Each planet gear in a small gripper's differential turns on an axle like this, held between a bronze carrier and a bronze cage. From the carrier's floor at z = 0, a 2 mm hole goes down 2.6 and another goes up through the cage's roof from 5.9 to 7.4, and nothing may stand more than 0.3 out of either; the planet between them is 5.3 long with a 2 mm bore, must not rub on the floor, and needs 0.1 to 0.3 mm of end play in all. When the jaws strike, the gears push on the planet with an estimated 36 N near z = 1.5 and 18 N the other way near z = 4.5. It runs in grease, and 1,200 are required yearly.

I let the axle float, free to turn in planet, carrier and cage. Nothing is pressed, so the thin bronze isn't strained, and wear spreads round the whole axle. Its running diameter is 1.97 mm in the 2 mm holes.

A collar, 3.5 mm across and 0.4 thick, lies between carrier floor and planet. It takes the planet's thrust, keeps it off the floor, and stops the axle from falling out either way. With 5.9 mm between floor and roof, 5.9 − 5.3 − 0.4 leaves 0.2 of end play.

At 9.5 mm long, the axle stays at least 0.35 mm inside the carrier's underside and, with all its end play upward, rises 0.05 above the cage's top. The larger force bends it with about 36 × 1.5 = 54 N mm, or 72 MPa. Bearing steel, turned, hardened and ground, bears that easily and gives the bronze a hard, smooth partner.

On each side of the collar is an undercut, 0.3 mm wide and 0.1 deep, in which the grinding wheel runs out before it meets the collar. Without it, the wheel would leave rounded corners, which would ride on the edges of the 2 mm holes, only 0.015 mm away all round. With a radius of 0.2 mm, each corner would take about 0.12 of end play, and the two together more than the 0.2 there is. On the 1.77 mm left in the undercuts, the same 54 N mm give 99 MPa, which the steel still bears easily.

The part in build123d (millimetres):

```python
"""Planet axle."""

from build123d import *

RUN = 0.03  # a running shaft is this much under its bore
FINE_LEAD = 0.15  # lead-in chamfers at the axle's ends
TOP = 125.5  # the mounting face, over the fingertips
CARRIER_Z = TOP - 57.8
CARRIER_FLOOR = TOP - 55.2
CAGE_T = 1.5
PLANET_Z = TOP - 51.9
PLANET_W = 2.5
JOURNAL = 2
END_PLAY = 0.05
AXLE_COLLAR = (3.5, 0.4)  # takes the planet's thrust and keeps the floating axle in
UNDERCUT_W, UNDERCUT_DEEP = 0.3, 0.1  # on each side of the collar, where the grinding wheel runs out
CAGE_ROOF = PLANET_Z + PLANET_W + 2 * END_PLAY
OUTPUT_Z = CARRIER_FLOOR + END_PLAY


def half_section(*points):
    """The half section of a round piece, as (radius, z) corners."""
    with BuildSketch(Plane.XZ) as section:
        Polygon(*points, align=None)
    return section.sketch


def shaft_section(*steps):
    """The half section of a shaft from (diameter, z from, z to, lead-in below, lead-in above) steps."""
    points = [(0, steps[0][1])]
    for d, low, high, below, above in steps:
        points += [(d / 2 - below, low), (d / 2, low + below)] if below else [(d / 2, low)]
        points += [(d / 2, high - above), (d / 2 - above, high)] if above else [(d / 2, high)]
    return half_section(*dict.fromkeys(points), (0, steps[-1][2]))


def from_foot(*steps):
    """A shaft's steps, given by their levels, with z = 0 at the lower end."""
    return [(d, low - steps[0][1], high - steps[0][1], *leads) for d, low, high, *leads in steps]


AXLE_FOOT = CARRIER_Z + 0.4
AXLE_STEPS = from_foot((JOURNAL - RUN, AXLE_FOOT, OUTPUT_Z - UNDERCUT_W, FINE_LEAD, 0), (JOURNAL - RUN - 2 * UNDERCUT_DEEP, OUTPUT_Z - UNDERCUT_W, OUTPUT_Z, 0, 0),
                       (AXLE_COLLAR[0], OUTPUT_Z, OUTPUT_Z + AXLE_COLLAR[1], 0, 0),
                       (JOURNAL - RUN - 2 * UNDERCUT_DEEP, OUTPUT_Z + AXLE_COLLAR[1], OUTPUT_Z + AXLE_COLLAR[1] + UNDERCUT_W, 0, 0),
                       (JOURNAL - RUN, OUTPUT_Z + AXLE_COLLAR[1] + UNDERCUT_W, CAGE_ROOF + CAGE_T - 0.1, 0, FINE_LEAD))

with BuildPart() as axle:
    revolve(shaft_section(*AXLE_STEPS), Axis.Z)

result = axle.part
```
